- Carries the arm of a shoulder-worn toy turret and turns with it, 90 degrees each way at 90 degrees per second.
- Datum: pan axis at the base's top face; x rearward, z up.
- Base: greased plain bore, 30.4 at its lower end, which is at z -10.1. The tube round it is 34.4 across there.
- Retainer below: a disc of 37, held by three 2.6 x 10 screws on a 10.7 radius at 0 and ±112 degrees. Its top face is at z -10.3.
- Arm's floor above: at z 3 on the centre line, rising 1 degree to each side. Three 2.6 screws come up from below at (4, ±8.3) and (0.5, 0), into a plate that clamps the floor from inside. Under that plate the floor is open, from x -14.5 to 10 and 13 to each side.
- Eleven wires pass through with their plugs, which need 7.8 x 13, centred at x -7.9.
- Load: 30 N at a point 180 ahead and 180 above, about 7.6 N m of tipping.
- Dry use. Quantity: 50,000 a year.

Tipping decides the shape: a wide disc above the base and a hub through it, so that disc and retainer grip the base between them. The disc is 52 mm across. The retainer bears on the end of the base's tube, out to 17.2 mm, so the couple is 7.6/(0.026 + 0.0172) = about 176 N. It pulls on the retainer outside the circle of its three screws and pries about the hub's far edge, so the nearest screw, taken alone, carries 176 x (17.2 + 15)/(10.7 + 15) = about 220 N. The pilots are 10.4 mm deep; over 6 mm of full thread that is 220/(π x 2.6 x 6) = 4.5 MPa of shear, which ABS bears easily.

The hub is 30 mm at its lower end, with 0.4 mm of play in the bore. It is hollow, with walls of about 2 mm, so it moulds evenly and passes the wires. The screw bosses stand inside it. The disc's underside is 0.1 mm above the base, and the hub ends 0.2 mm below the bore, so the joint turns freely once the retainer is tight.

The disc's top is a shallow V of 1 degree a side and beds on the arm's drafted floor round its opening. A 7.8 x 13 mm window passes the plugs one after the other. The hub's wall covers its two front corners by 0.4 mm, so the way misses the full 7.8 x 13. The plugs themselves still pass: the four-way one is 12.4 x 5.8 mm, and the seven-way one goes through end first, at 6.5 x 4.5 mm. For the full way, the hub's inside must be grooved 0.4 mm deep under both corners, down to its lower end; about 1.4 mm of wall stays there.

ABS, injection moulded; bore and hub need grease because the joint has no separate bush.

The model, in FreeCAD:

```python
"""Turntable. Here z counts from the base's underside: the base's top face, the brief's datum, is z = 60."""

import math
import FreeCAD as App
import Part
from FreeCAD import Vector

WALL = 2.0  # of the hub
SKIN_DRAFT = 1.0
DRAFT = 0.6
SCREW_SHORT = 8
PILOT, CLEARANCE_HOLE, BOSS = 2.1, 2.9, 5.4
TABLE_D, TABLE_BOTTOM, ARM_FOOT = 52, 60.1, 63
HUB_D = 30
HUB_BOTTOM = 49.7
RETAINER_SCREW_R = 10.7
PLUG_WINDOW = (-11.8, -4, -6.5, 6.5)
FOOT_SCREWS = [(4, -8.3), (4, 8.3), (0.5, 0)]


def polar(radius, angle):
    return radius * math.cos(math.radians(angle)), radius * math.sin(math.radians(angle))


def lean(height, draft=DRAFT):
    return abs(height) * math.tan(math.radians(draft))


def peg(at, d, z0, z1):
    """A short round without draft."""
    return Part.makeCylinder(d / 2, abs(z1 - z0), Vector(at[0], at[1], min(z0, z1)))


def post(at, d, tip, root):
    """A drafted boss, or the hole that a core pin leaves."""
    return Part.makeCone(d / 2, d / 2 + lean(root - tip), abs(root - tip), Vector(at[0], at[1], tip), Vector(0, 0, root - tip))


def pilot(at, mouth, floor):
    """The hole for a thread-forming screw, at its size halfway along the grip."""
    return post(at, PILOT - 2 * lean(abs(floor - mouth) - SCREW_SHORT / 2), floor, mouth)


def rectangle(x0, x1, y0, y1, z, grow=0.0):
    x0, x1, y0, y1 = x0 - grow, x1 + grow, y0 - grow, y1 + grow
    return Part.makePolygon([Vector(x0, y0, z), Vector(x1, y0, z), Vector(x1, y1, z), Vector(x0, y1, z), Vector(x0, y0, z)])


def block(x0, x1, y0, y1, tip, root):
    """A drafted extrusion of a rectangle."""
    return Part.makeLoft([rectangle(x0, x1, y0, y1, tip), rectangle(x0, x1, y0, y1, root, lean(root - tip))], True, True)


RETAINER_SCREWS = [polar(RETAINER_SCREW_R, angle) for angle in (0, 112, -112)]


def above_floor(z, reach=40):
    """All above the arm's floor, which rises to both sides by its draft."""
    rise = lean(reach, SKIN_DRAFT)
    section = Part.Face(Part.makePolygon([Vector(-reach, y, z + h) for y, h in ((0, 0), (reach, rise), (reach, reach), (-reach, reach), (-reach, rise), (0, 0))]))
    return section.extrude(Vector(2 * reach, 0, 0))


def wire_window(tip, root):
    return block(*PLUG_WINDOW, tip, root)


table = post((0, 0), TABLE_D - 0.1, ARM_FOOT + 0.6, TABLE_BOTTOM)
table = table.cut(above_floor(ARM_FOOT))
table = table.fuse(post((0, 0), HUB_D, HUB_BOTTOM, TABLE_BOTTOM)).removeSplitter()
table = table.cut(post((0, 0), HUB_D - 2 * WALL + 0.2, TABLE_BOTTOM, HUB_BOTTOM))
table = table.multiFuse([post(at, BOSS, HUB_BOTTOM, TABLE_BOTTOM) for at in RETAINER_SCREWS]).removeSplitter()
table = table.cut([pilot(at, HUB_BOTTOM, TABLE_BOTTOM) for at in RETAINER_SCREWS])
table = table.cut([peg(at, CLEARANCE_HOLE, TABLE_BOTTOM, ARM_FOOT + 1) for at in FOOT_SCREWS])
table = table.cut(wire_window(TABLE_BOTTOM, ARM_FOOT + 1))

result = table.removeSplitter()
Part.show(result)
```
